A robot joint's rear end needs a plate, 1,500 a year, that carries the rotor's rear bearing and two boards and passes 72 N·m to a link. Measured in mm rearwards from its seat on the barrel (bore 70, outside 79), angles anticlockwise seen from the front, it meets six M2 screws on a 74 circle from 36°, three 2 mm pins at radius 37.25 (0°, 126°, 246°), the link at 4 with eight M3 on 68 from 13°, a 14 bearing from −1.2 to 2.8 with a 0.7 spring washer behind, a 7 bearing at 1–4, 15.8 out at 90°, a board at 8.9 on four M2 at radius 23.2 (±62°, ±118°) and a 57 cover at 10.5 on four M2 on 52 from 45°. Motor plugs of 5.2 × 11.2 and 2.2 × 3.3 pass at x −21.5, y 0 and x −15.3, y 6.7, and the rotor turns 1.6 in front. The plugs' leads come from a groove in the barrel, 9 wide and out to radius 37.6 at 180°, through a guide that seats at 2.5 on two M2 screws at x −21.5, y ±10.8.

The bearing must run true to the barrel, so its seat and the 69.99 mm spigot are turned in one chucking from 6061 bar. Both faces are then milled.

The flange is 4 mm thick, all of it thread for the link's M3 screws. The M2 screws sit in notches 2.5 mm deep, so their 2 mm heads stay below the link's face. The three pins carry the torque: 72 / (3 × 0.03725) = 640 N each, which six M2 screws needn't hold by friction.

Behind the flange a boss, 57 mm outside and 53 mm inside, shelters the nearer board. Lugs inside it carry the boards' screws and the cover's. On the rotor side, pockets between three ribs thin the floor to 1.7 mm, and to 1.5 mm outside the boss; one rib holds the small bearing. Two windows, with 0.8 and 1.3 mm of room round the plugs, let them through. The spigot is only 1.6 mm high, and is gapped at each M3 hole so that a long screw doesn't strike it. The link's screws may go 6.5 mm deep from its face; past 7 mm they would meet the barrel, and then the rotor.

The model, in CadQuery:

```python
"""Rear plate. Z runs forward, toward the rotor; the seat on the barrel is at Z 22, and the link's face at 18."""

import math
import cadquery as cq

BODY_D = 79
BOSS_D = 57
BOSS_Z = (11.5, 18)
PLATE_Z = (18, 22)
EDGE, SEAM, LEAD_IN = 0.5, 0.2, 0.3  # chamfers
PILOT_PLAY = 0.01
PITCH = {2: 0.4, 2.5: 0.45, 3: 0.5, 4: 0.7}
CLEARANCE = {2: 2.4, 2.5: 2.9, 3: 3.4}
COVER_PCD = 52
NOTCH_ROUND, POCKET_R = 0.8, 2.2
PLATE_PCD, PLATE_SCREW_ANGLE, PLATE_NOTCH_W, PLATE_NOTCH_DEPTH = 74, 36, 5, 2.5
REAR_MOUNT_PCD, REAR_MOUNT_ANGLE = 68, 13  # 8 x M3 for the robot's link
BOSS_BORE, BOSS_FLOOR, BOSS_LUG_R = 53, 17.8, 2.5
SPIGOT_BORE, SPIGOT_END, SPIGOT_GAP = 67.2, 23.6, 4
PLATE_KEY, PLATE_KEY_AT, PLATE_KEY_R, PLATE_KEY_ANGLES = (2, 6), 19.7, 37.25, (0, 126, 246)  # spring pins that take the torque to the rear mounting
HUB_D, HUB_END = 18, 23
PLATE_POCKET_D, PLATE_RIB_W, PLATE_RIB_ANGLES, PLATE_POCKET_FLOOR = 63, 11, (90, 240, 345), 19.5
PLATE_POCKET_ROUND = 3.1
LEAD_WAY_W, LEAD_WAY_R, LEAD_WAY_ROUND, PLUG_ROOM = 9, 37.6, 1.6, 0.8  # way of the motor leads, and the windows round their plugs
BARREL_BORE = 70
ROTOR_BEARING = (8, 14, 4)
REAR_BEARING_AT = 19.2
IDLER_BEARING, IDLER_BEARING_AT = (3, 7, 3), 18
ROTOR_LIP_BORE = 12.4
WAVE_H = 0.7
SLIP = 0.02  # play of the small bearing in its seat, where retaining compound bonds it
IDLER_SEAT_D = IDLER_BEARING[1] + SLIP
ENCODER_MODULE = 0.4
ENCODER_TEETH = 40
IDLER_TEETH = 39
IDLER_ANGLE, IDLER_R = 90, ENCODER_MODULE * (ENCODER_TEETH + IDLER_TEETH) / 2
IDLER_LIP_BORE = 5.8
DRIVER_Z = (6.5, 8.1)
SPACER_L = 4
ENCODER_BOARD_T = 1
ENCODER_BOARD_Z = (DRIVER_Z[1] + SPACER_L, DRIVER_Z[1] + SPACER_L + ENCODER_BOARD_T)
BOARD_SCREW_R = 23.2
BOARD_SCREW_ANGLE = 62
PHASE_X = -21.5
MR30 = (5.2, 11.2)
THERMISTOR_X = -15.3
THERMISTOR_Y = -6.7
THERMISTOR_SOCKET = (3.2, 4.3, 4.7)
GUIDE_SCREW_Y = 10.8


def polar(r, angle):
    return r * math.cos(math.radians(angle)), r * math.sin(math.radians(angle))


def pattern(r, count, first=0):
    return [polar(r, first + 360 * k / count) for k in range(count)]


COVER_SCREWS = pattern(COVER_PCD / 2, 4, 45)
PLATE_SCREWS = pattern(PLATE_PCD / 2, 6, PLATE_SCREW_ANGLE)
REAR_MOUNTS = pattern(REAR_MOUNT_PCD / 2, 8, REAR_MOUNT_ANGLE)
BOARD_ANGLES = [half + side * BOARD_SCREW_ANGLE for half in (0, 180) for side in (1, -1)]
BOARD_SCREWS = [polar(BOARD_SCREW_R, a) for a in BOARD_ANGLES]
PLATE_KEYS = [polar(PLATE_KEY_R, a) for a in PLATE_KEY_ANGLES]
IDLER = polar(IDLER_R, IDLER_ANGLE)
THERMISTOR_PLUG_AT = (THERMISTOR_X, -THERMISTOR_Y)
GUIDE_SCREWS = [(PHASE_X, side * GUIDE_SCREW_Y) for side in (1, -1)]
M2_THREAD_DEPTH = 5.5


def chamfered(points):
    """The corners of a closed half section; a third number on a corner is its chamfer."""
    out = []
    for k, (r, z, *c) in enumerate(points):
        for other in (points[k - 1], points[(k + 1) % len(points)]) if c else ():
            share = c[0] / math.dist((r, z), other[:2])
            out.append((r + (other[0] - r) * share, z + (other[1] - z) * share))
        if not c:
            out.append((r, z))
    return out


def turned(points):
    """A half section revolved about Z."""
    return cq.Workplane("XZ").polyline(chamfered(points)).close().revolve(360, (0, 0, 0), (0, 1, 0))


def level(z):
    return cq.Workplane("XY", origin=(0, 0, z))


def drilled(places, points):
    """The half section of a drill, revolved at each place."""
    drill = turned(points).val()
    return cq.Workplane("XY").pushPoints(places).eachpoint(lambda place: drill.moved(place))


def holes(places, d, start, end, mouth=0, point=0):
    """Holes from start to end, with a chamfer at the mouth and the drill's point beyond the end."""
    way = math.copysign(1, end - start)
    rim = [(d / 2 + mouth, start), (d / 2, start + way * mouth)] if mouth else [(d / 2, start)]
    return drilled(places, [(0, start), *rim, (d / 2, end), (0, end + way * point)])


def drill_point(d):
    return d / 2 / math.tan(math.radians(70))


def tap_drill(size):
    return size - PITCH[size]


def blind_threads(places, size, start, end):
    """Tapped from start to end, and drilled two pitches deeper."""
    way = math.copysign(1, end - start)
    drill = tap_drill(size)
    bottom = end + way * 2 * PITCH[size]
    return drilled(places, [(0, start), (size / 2, start), (size / 2, end), (drill / 2, end),
                            (drill / 2, bottom), (0, bottom + way * drill_point(drill))])


def key_holes(places, key, start, end):
    """Drilled for spring pins."""
    return holes(places, key[0], start, end + math.copysign(0.2, end - start), point=drill_point(key[0]))


def rounded(centres, r, depth):
    """The pocket that a cutter of radius r leaves when its axis sweeps the prism of centres."""
    return centres.faces(">Z").wires().toPending().offset2D(r).extrude(-depth, combine=False)


def notched_disc(d, start, depth):
    """A disc with a round-ended notch from its rim to each screw."""
    notches = (
        level(start)
        .polarArray(1.2 * PLATE_PCD / 2, PLATE_SCREW_ANGLE, 360, 6)
        .slot2D(0.4 * PLATE_PCD / 2 + PLATE_NOTCH_W, PLATE_NOTCH_W)
        .extrude(depth)
    )

    def at_notch_mouth(edge):
        c = edge.Center()
        on_rim = abs(math.hypot(c.x, c.y) - d / 2) < 1e-3
        return on_rim and min(math.dist((c.x, c.y), p) for p in PLATE_SCREWS) < PLATE_NOTCH_W

    return (
        level(start).circle(d / 2).extrude(depth)
        .cut(notches)
        .edges("|Z").filter(at_notch_mouth).fillet(NOTCH_ROUND)
    )


def boss_room(board_lugs, start, end):
    depth = end - start
    lug_r = BOSS_LUG_R + POCKET_R
    centres = level(start).circle(BOSS_BORE / 2 - POCKET_R).extrude(depth)
    centres = centres.cut(level(start).pushPoints(COVER_SCREWS).circle(lug_r).extrude(depth))
    for angle in BOARD_ANGLES if board_lugs else ():
        lug = (
            level(start)
            .pushPoints([polar(1.1 * BOARD_SCREW_R, angle)])
            .slot2D(0.2 * BOARD_SCREW_R + 2 * lug_r, 2 * lug_r, angle)
            .extrude(depth)
        )
        centres = centres.cut(lug)
    return rounded(centres, POCKET_R, depth)


def window(place, length, width, start, end):
    """A rectangular opening with round corners."""
    return (
        cq.Workplane("XY", origin=(*place, start))
        .rect(length, width)
        .extrude(end - start)
        .edges("|Z")
        .fillet(LEAD_WAY_ROUND)
    )


def plate_pockets(start, end):
    """Three pockets between ribs; one rib carries the idler, and the lead guide lies in the widest pocket."""
    depth = end - start
    r = PLATE_POCKET_ROUND
    centres = level(start).circle(PLATE_POCKET_D / 2 - r).circle(HUB_D / 2 + 1 + r).extrude(depth)
    for angle in PLATE_RIB_ANGLES:
        rib = (
            level(start)
            .center(PLATE_POCKET_D / 4, 0)
            .rect(PLATE_POCKET_D / 2 + 1, PLATE_RIB_W + 2 * r)
            .extrude(depth)
            .rotate((0, 0, 0), (0, 0, 1), angle)
        )
        centres = centres.cut(rib)
    return rounded(centres, r, depth)


def spigot_room(start, end):
    """Inside the spigot, with a gap in it at each mounting hole."""
    return (
        level(start)
        .circle(SPIGOT_BORE / 2)
        .extrude(end - start)
        .polarArray(REAR_MOUNT_PCD / 2, REAR_MOUNT_ANGLE, 360, 8)
        .slot2D(0.1 * REAR_MOUNT_PCD / 2 + SPIGOT_GAP, SPIGOT_GAP)
        .extrude(end - start)
    )


PLATE_PROFILE = [(ROTOR_LIP_BORE / 2, PLATE_Z[0] + PLATE_NOTCH_DEPTH), (BODY_D / 2, PLATE_Z[0] + PLATE_NOTCH_DEPTH), (BODY_D / 2, PLATE_Z[1], SEAM),
                 ((BARREL_BORE - PILOT_PLAY) / 2, PLATE_Z[1]), ((BARREL_BORE - PILOT_PLAY) / 2, SPIGOT_END, LEAD_IN), (ROTOR_LIP_BORE / 2, SPIGOT_END)]

# Plate, spigot and boss
plate = notched_disc(BODY_D, PLATE_Z[0], PLATE_NOTCH_DEPTH).faces("<Z").edges().chamfer(EDGE)
plate = plate.union(turned(PLATE_PROFILE))
plate = plate.union(turned([(0, BOSS_Z[0]), (BOSS_D / 2, BOSS_Z[0], LEAD_IN), (BOSS_D / 2, BOSS_Z[1]), (0, BOSS_Z[1])]))
plate = plate.cut(boss_room(False, BOSS_Z[0], ENCODER_BOARD_Z[1]))
plate = plate.cut(boss_room(True, ENCODER_BOARD_Z[1], BOSS_FLOOR))
plate = plate.cut(spigot_room(PLATE_Z[1], SPIGOT_END))

# Hub and bearing seats
plate = plate.union(level(PLATE_Z[1]).circle(HUB_D / 2).extrude(HUB_END - PLATE_Z[1]))
plate = plate.cut(holes([(0, 0)], ROTOR_BEARING[1], HUB_END, REAR_BEARING_AT - WAVE_H, mouth=LEAD_IN))
plate = plate.cut(holes([(0, 0)], ROTOR_LIP_BORE, BOSS_FLOOR, HUB_END))
plate = plate.cut(holes([IDLER], IDLER_SEAT_D, BOSS_FLOOR, IDLER_BEARING_AT + IDLER_BEARING[2], mouth=LEAD_IN))
plate = plate.cut(holes([IDLER], IDLER_LIP_BORE, BOSS_FLOOR, PLATE_Z[1]))

# Pockets, and the way of the motor leads from the barrel's groove through the spigot
plate = plate.cut(plate_pockets(PLATE_POCKET_FLOOR, SPIGOT_END))
plate = plate.cut(window((LEAD_WAY_W / 2 - LEAD_WAY_R, 0), LEAD_WAY_W, LEAD_WAY_W, PLATE_POCKET_FLOOR, SPIGOT_END))
for place, size in (((PHASE_X, 0), MR30), (THERMISTOR_PLUG_AT, THERMISTOR_SOCKET)):
    plate = plate.cut(window(place, size[0] + 2 * PLUG_ROOM, size[1] + 2 * PLUG_ROOM, BOSS_FLOOR, PLATE_POCKET_FLOOR))

# Screws and pins
plate = plate.cut(holes(GUIDE_SCREWS, CLEARANCE[2], BOSS_FLOOR, PLATE_POCKET_FLOOR))
plate = plate.cut(holes(PLATE_SCREWS, CLEARANCE[2], *PLATE_Z))
plate = plate.cut(holes(REAR_MOUNTS, 3, *PLATE_Z))
plate = plate.cut(key_holes(PLATE_KEYS, PLATE_KEY, PLATE_Z[1], PLATE_KEY_AT))
plate = plate.cut(blind_threads(COVER_SCREWS, 2, BOSS_Z[0], BOSS_Z[0] + M2_THREAD_DEPTH))
plate = plate.cut(blind_threads(BOARD_SCREWS, 2, ENCODER_BOARD_Z[1], BOSS_Z[0] + M2_THREAD_DEPTH))

result = plate
```
